- Joins an electronics rack to the round end plate of an underwater hull, so that both draw out together. It also leads the motor drivers' heat to that plate.
- Datum: hull axis; y sideways, h up, in mm.
- End plate: flat land from 124 to 149 across; four M3 threads on radius 67, at 45° to the vertical.
- Rack: two rails, 8 wide and 12 high, end square at y ±63, h −10, with an M4 thread in each end.
- Hull bore: 150.
- Cable fittings stand through this part's plane, out to radius 54.
- Load: rack of 1.3 kg, its weight 115 from this part, held out level by the end plate.
- Dry air inside the hull; two a year.

Held out level, the rack puts 1.3 × 9.81 × 0.115 = 1.5 N m on this part. Together with the heat path, that calls for metal in direct contact with both neighbours. A flat ring laser-cut from 4 mm 6061 does it, then drilled, countersunk and tumbled. In dry air it needs no coating.

Outside it measures 148 mm, 1 mm clear of the hull all round. The 114 mm bore lies between two limits: it passes the cable fittings with 2.8 mm to spare and leaves 2.3 mm of metal inside the rail screws' countersinks.

Those screws enter from the end plate's side, and their heads overlap its land. So they are M4 countersunk and lie flush; the sinks are 2.3 mm deep and leave 1.7 mm below. Each screw carries about 0.73 / 0.006 = 120 N as its rail tries to tip. Four 3.4 mm holes take the M3 screws into the end plate.

The part in CadQuery (millimetres):

```python
"""Rack foot. The origin is on the hull's axis, in the face toward the rack; X is the brief's y, Y is its h, and Z points to the end plate."""

import cadquery as cq

SIDES = (-1, 1)  # port, starboard
CLEAR = {2: 2.4, 2.2: 2.5, 2.5: 2.9, 2.9: 3.2, 3: 3.4, 4: 4.5, 5: 5.5}
SUNK_HEAD = {2.5: 5.6, 3: 6.72, 4: 8.96}  # ISO 10642
FOOT_D, FOOT_BORE, FOOT_T, FOOT_SCREW_R = 148, 114, 4, 67
BAR_Y = 63
BAR_H = -10


result = (
    cq.Workplane("XY")
    .circle(FOOT_D / 2)
    .circle(FOOT_BORE / 2)
    .extrude(FOOT_T)
    .faces(">Z")
    .workplane(origin=(0, 0, FOOT_T))
    .polarArray(FOOT_SCREW_R, 45, 360, 4)
    .hole(CLEAR[3])
    .faces(">Z")
    .workplane(origin=(0, 0, FOOT_T))
    .pushPoints([(s * BAR_Y, BAR_H) for s in SIDES])
    .cskHole(CLEAR[4], SUNK_HEAD[4] + 0.1, 90)
)
```
